Design the winding for one pole of a five-phase stepping motor. The driver feeds 0.75 A; the pole needs at least 85 ampere-turns, and heat limits the coil to 2.4 Ω at 20 °C.

It is wound in place on an insulated former, 6.7 mm wide and 23.6 mm long, with R0.9 corners. From the shaft axis, the wire may lie between radii 20.7 and 26.1. At the ends of the former there is 3.8 mm for the build-up. The next coils, the same as this one, stand 36° to each side; leave 1.3 mm between them for the winding needle. Both wire ends must come out at the same short side, where a circuit board lies, starting from the yoke. Peak voltage is 325 V. There are ten coils in a motor, so 200,000 a year.

Turns and resistance settle the wire. Enamelled copper of 0.3 mm, 0.325 over the enamel, gives 127 turns: 127 × 0.75 = 95 ampere-turns. The 8.7 m of wire has 0.0172 × 8.7/0.0707 = 2.1 Ω. Wire of 0.35 mm would leave room for about 94 turns, only 70 ampere-turns.

The space between two poles narrows toward the shaft, so the layers are not all full. Eight layers hold 13 to 15 turns. The last two have 7.5 each and lie toward the yoke, where there is more room; about 1.5 mm stays free between neighbours.

Ten layers build up 3.26 mm, inside the 3.8 mm at the ends. With an even number of layers the wire returns to the yoke's side, and the last turn stops a quarter short, so that start and finish lie at the same short side.

CAD program (build123d, mm):

```python
"""Coil. Z = 0 is its yoke end, 25.9 from the shaft axis, and Z points toward the shaft; X runs along the shaft, with the circuit board at the -X end."""

import functools
import math
from build123d import *

STACK_L = 20
POLE_W = 4.4
LINER = 0.9
TIP_PLAY = 0.25
LINER_OUT = 1.8  # the former's lining stands so far out of the iron at the end away from the board: with its thickness, 2.7 of creepage from wire to iron
LINER_L = STACK_L + LINER_OUT
WIRE_D = 0.325
WIRE_PITCH = 0.326
LAYER_TURNS = (15, 14, 14, 14, 14, 14, 14, 13, 7.5, 7.5)  # the outer layers keep off the yoke and the next coil: 127 turns and 2.1 ohm, all ten coils wound the same way
COIL_W = POLE_W + 2 * (LINER + TIP_PLAY)  # inside
COIL_L = LINER_L + 2 * LINER
COIL_R = LINER
COIL_START = (COIL_R - COIL_L / 2, -(COIL_W + WIRE_D) / 2, WIRE_D / 2)


def coil_quarters():
    """The wire's way round its pole, a straight and a corner at a time: (length, radius, rise). The last corner of a layer climbs onto the next."""
    sides = (COIL_L - 2 * COIL_R, COIL_W - 2 * COIL_R)
    for layer, turns in enumerate(LAYER_TURNS):
        radius = COIL_R + WIRE_D / 2 + layer * WIRE_PITCH
        for k in range(round(4 * turns) - 1):
            yield sides[k % 2], radius, WIRE_PITCH / 4 * (-1) ** layer
        if layer < len(LAYER_TURNS) - 1:
            yield sides[1] + WIRE_PITCH, radius, 0


@functools.cache
def make_coil():
    at, way, path = Vector(COIL_START), Vector(1, 0, 0), []
    for length, radius, rise in coil_quarters():
        turned, corner = way.rotate(Axis.Z, 90), at + way * length
        end = corner + (way + turned) * radius + (0, 0, rise)
        middle = (corner + end + (way - turned) * (math.sqrt(2 * radius**2 + rise**2 / 2) - radius)) / 2  # two arcs meet here without a kink
        path += [Edge.make_line(at, corner), Edge.make_tangent_arc(corner, way, middle), Edge.make_tangent_arc(end, -turned, middle)]
        at, way = end, turned
    with BuildPart() as coil:
        with BuildSketch(Plane(COIL_START, z_dir=(1, 0, 0))):
            Circle(WIRE_D / 2)
        sweep(path=Wire(path), clean=False)
    return coil.part


result = make_coil()
```
